A robot hand's palm needs a lid over its back that takes knocks and matches the glossy painted fingers. Take x from the wrist face, y from the centre line and heights from the wrist axis. The lid meets the palm-side covers at height 0, out to y ±56, and begins behind the wrist ring at x 16. The chassis offers M2.5 threads at height 15.5, x 56 and 130.5, y ±35. Drives below reach height 23 as far forward as x 162. The thumb's outer motor, 10 mm across, has its axis at y 32.8 and height 1, and its tail at x 29.9, where the lid's wall must clear it. At the front, the fingers' backs lie at height 3 and need room to fan, with cooling air drawn in above them. A loose panel 1 mm thick and 81 mm wide, ending at x 165, lies flush in the back and covers the way to the circuit boards. Four magnets under it, 4 mm across, hold it on the heads of the lid's screws, which must be of magnetic steel. The hand works indoors; 150 are needed a year.

The shell is about 178 mm long, more than our resin printer takes, and gloss paint shows every flaw. So it is injection moulded in ABS and painted, even at this volume. It draws straight out along its height.

The wall is 2.1 mm. The panel's recess takes half of that, and a window of 82 × 56 mm inside the recess opens the way to one of the four boards under the lid. For the other three, the four screws come out and the shell lifts off. The panel hides both the window and the screws.

Four bosses, 7.4 mm across at the foot, come down to height 15.5. Each screw clamps a 2 mm floor, with its head in a 5.3 mm counterbore. For draft, the boss widens upward by 0.2 mm a side and the counterbore by 0.13 to 0.15 mm. At the front the side walls stop short, and the brow's edge lies at height 6.5, which leaves 3.5 mm over the fingers for movement and air.

CAD program (CadQuery, mm):

```python
"""Back shell."""

import math
import cadquery as cq

COLLAR_L = 12.3
RING_L = 3.7
NECK_X = COLLAR_L + RING_L + 0.1  # where the covers begin
BACK_H, BACK_RISE, SHELL_WALL, PANEL_T = 26.1, 0.015, 2.1, 1.0  # the back rises a little toward the knuckles
THUMB_SIDE = [(10, 25.4), (16, 26.2), (21, 29.8), (28, 38), (37, 46.5), (47, 52), (61, 55.4), (76, 56), (150, 56), (160, 55.6), (168, 54.3)]  # x, half width
LITTLE_SIDE = [(10, 25.8), (16, 26.2), (21, 27.6), (28, 32.2), (37, 40.3), (47, 49), (61, 55.2), (76, 56), (138, 56), (152, 55.3), (160, 53.2), (168, 49.7)]
SHOULDERS = [(10, 1, 2), (16, 1.2, 2), (22, 2.5, 2.1), (29, 8, 2.4), (37, 17, 2.9), (47, 28, 3.7), (60, 36.5, 4.3), (76, 38, 4.5), (95, 38, 4.5), (115, 38, 4.5), (135, 38, 4.5)]  # x, half width of the flat top, fullness of the shoulder
BROW = [(153, 55.9, 143, 37, 4.5), (168, 54.3, 150, 33.5, 4.1), (179, 49, 154.5, 28, 3.4), (187, 38.5, 157.5, 21, 2.9), (192.8, 23, 159, 12, 2.6), (194.8, 6, 159.5, 3, 2.5),
        (192.5, -13, 159, -8, 2.6), (187, -28, 157, -18, 2.9), (178.5, -41, 153.5, -26.5, 3.4), (167, -50.3, 148.5, -32.5, 4), (152, -55.3, 142, -36.5, 4.4)]  # x and y at the rim, x and y at the flat top, fullness
PANEL_EDGE = [(10, 14.3), (16, 14.4), (24, 15.8), (33, 20.5), (43, 29), (53, 37), (64, 40.3), (76, 40.6)]  # x, half width
PANEL_FRONT = [(138, 40.6), (150, 37.6), (159, 28), (163.8, 14.5), (165, 0)]
LIP_Z, LIP_R = 6.5, 5  # the brow's lower edge, over the knuckles
CHEEK_X = (167.5, 158)  # where the side walls end, on the thumb's and the little finger's side
SHELL_SCREWS = [(x, y) for x in (56, 130.5) for y in (-35, 35)]
SHELL_BOSS_D, SHELL_BOSS_FLOOR, BACK_DRAFT = 7.4, 2, 0.025
SHELL_COUNTERBORE_D, BOSS_TAPER = 5.3, 0.2  # for an M2.5 cap screw; by how much boss and bore widen upward, a side, for their draft (the bore's cone ends above the part, which leaves it 0.13 to 0.15)
MOTOR_NICHE = (29.5, 36, 30, 38.1, 0.8)  # in the wall, for the tail of the thumb's outer motor: x, y, corner
SEAM = 0.1  # between covers
MOTOR_D = 10
MOTOR_Z = 1
CHASSIS_TOP_Z = 15.5
CLEARANCE = {1.6: 1.8, 2: 2.4, 2.5: 2.9, 3: 3.4}


def box(x0, x1, y0, y1, z0, z1):
    return cq.Workplane("XY").box(x1 - x0, y1 - y0, z1 - z0, centered=False).translate((x0, y0, z0))


def smooth(rows, x):
    """The values at x of a curve that passes through rows (x, values...) and never overshoots them."""
    k = min(max(sum(row[0] <= x for row in rows) - 1, 0), len(rows) - 2)
    h = rows[k + 1][0] - rows[k][0]
    t, values = (x - rows[k][0]) / h, []
    for i in range(1, len(rows[0])):
        rates = [(b[i] - a[i]) / (b[0] - a[0]) for a, b in zip(rows, rows[1:])]
        slopes = [rates[0], *(2 * p * q / (p + q) if p * q > 0 else 0 for p, q in zip(rates, rates[1:])), rates[-1]]
        values.append((1 + 2 * t) * (1 - t) ** 2 * rows[k][i] + t * (1 - t) ** 2 * h * slopes[k] + t * t * (3 - 2 * t) * rows[k + 1][i] + t * t * (t - 1) * h * slopes[k + 1])
    return values


def half_widths(x):
    return smooth(THUMB_SIDE, x)[0], smooth(LITTLE_SIDE, x)[0]


def back_body(inset=0.0):
    """The back of the hand as one solid, lofted through level outlines from the seam up to the flat top."""
    rim = [(x, half_widths(x)[0], x, top, n) for x, top, n in SHOULDERS] + BROW
    rim += [(x, -half_widths(x)[1], x, -top, n) for x, top, n in SHOULDERS[::-1]]
    steps = [math.dist(a[:2], b[:2]) for a, b in zip(rim, rim[1:])]
    marks = [float(sum(steps[:k])) for k in range(len(rim))]
    sections = []
    for level in (-0.04, 0.12, 0.28, 0.44, 0.59, 0.72, 0.83, 0.91, 0.96, 0.988, 1):
        points = []
        for k, (x, y, xt, yt, n) in enumerate(rim):
            way = (cq.Vector(*rim[min(k + 1, len(rim) - 1)][:2]) - cq.Vector(*rim[max(k - 1, 0)][:2])).normalized()
            inward = cq.Vector(way.y, -way.x) if x > SHOULDERS[-1][0] else cq.Vector(0, 1 / -abs(way.x) * math.copysign(1, y))
            edge, top = cq.Vector(x, y) + inward * inset, cq.Vector(xt, yt)
            spot = top + (edge - top) * (math.sqrt(1 - max(level, 0) ** n) * (1 - BACK_DRAFT * level))
            points.append(spot + cq.Vector(0, 0, level * (BACK_H + BACK_RISE * spot.x - inset)))
        sections.append(cq.Wire.assembleEdges([cq.Edge.makeSpline(points, parameters=marks), cq.Edge.makeLine(points[-1], points[0])]))
    return cq.Workplane(obj=cq.Solid.makeLoft(sections))


def panel_block(grow=0.0):
    neck = [(x, y + grow) for x, y in PANEL_EDGE]
    front = [(x + grow * (1 - y / PANEL_EDGE[-1][1]), y + grow * y / PANEL_EDGE[-1][1]) for x, y in PANEL_FRONT]
    half = (
        cq.Workplane("XY", origin=(0, 0, BACK_H / 2))
        .moveTo(neck[0][0], 0)
        .lineTo(*neck[0])
        .spline(neck[1:], tangents=[(1, 0), (1, 0)], includeCurrent=True)
        .lineTo(*front[0])
        .spline(front[1:], tangents=[(1, 0), (0, -1)], includeCurrent=True)
        .close()
        .extrude(BACK_H)
    )
    return half.mirror("XZ", union=True)


def shell_room():
    """What lies under the shell: its hollow, the level of its seam, and the opening for the fingers."""
    x0, x1, y0, y1, corner = MOTOR_NICHE
    niche = (
        cq.Workplane("XY", origin=((x0 + x1) / 2, (y0 + y1) / 2, 0))
        .sketch()
        .rect(x1 - x0, y1 - y0)
        .vertices()
        .fillet(corner)
        .finalize()
        .extrude(MOTOR_Z + MOTOR_D / 2 - 1, taper=2)
    )
    room = back_body(SHELL_WALL).translate((-0.01, 0, -0.01)).union(niche)
    room = room.union(box(0, 210, -70, 70, SEAM / 2 - 15, SEAM / 2))
    for x, way in zip(CHEEK_X, (-1, 1)):
        cheek = (
            cq.Workplane("XZ")
            .polyline([(x - 0.3, -2), (210, -2), (210, LIP_Z), (x, LIP_Z)])
            .close()
            .extrude(70 * way)
            .edges("|Y").edges(">Z").edges("<X")
            .fillet(LIP_R)
        )
        room = room.union(cheek)
    return room


def shell_outside():
    """The back of the hand from its neck on, less the panel's recess and the window in it."""
    seat = panel_block(0.25).cut(back_body(PANEL_T + SEAM / 2))
    window = box(66, 148, -28, 28, BACK_H - 5, BACK_H + 5).edges("|Z").fillet(10)  # window under the panel
    return back_body().cut(box(0, NECK_X, -40, 40, -5, 35)).cut(seat).cut(window)


def shell_boss(x, y):
    r, top = SHELL_BOSS_D / 2, BACK_H + BACK_RISE * x - SHELL_WALL + 0.5
    return cq.Workplane(obj=cq.Solid.makeCone(r, r + BOSS_TAPER, top - CHASSIS_TOP_Z, cq.Vector(x, y, CHASSIS_TOP_Z), cq.Vector(0, 0, 1)))


def shell_screw_hole(x, y):
    seat, r, head = CHASSIS_TOP_Z + SHELL_BOSS_FLOOR, CLEARANCE[2.5] / 2, SHELL_COUNTERBORE_D / 2
    return (
        cq.Workplane("XZ")
        .polyline([(0, CHASSIS_TOP_Z), (r, CHASSIS_TOP_Z), (r, seat), (head, seat), (head + BOSS_TAPER, BACK_H + 4), (0, BACK_H + 4)])
        .close()
        .revolve(360, (0, 0, 0), (0, 1, 0))
        .translate((x, y, 0))
    )


shell = shell_outside().cut(shell_room())
for x, y in SHELL_SCREWS:
    shell = shell.union(shell_boss(x, y))
for x, y in SHELL_SCREWS:
    shell = shell.cut(shell_screw_hole(x, y))

result = shell
```
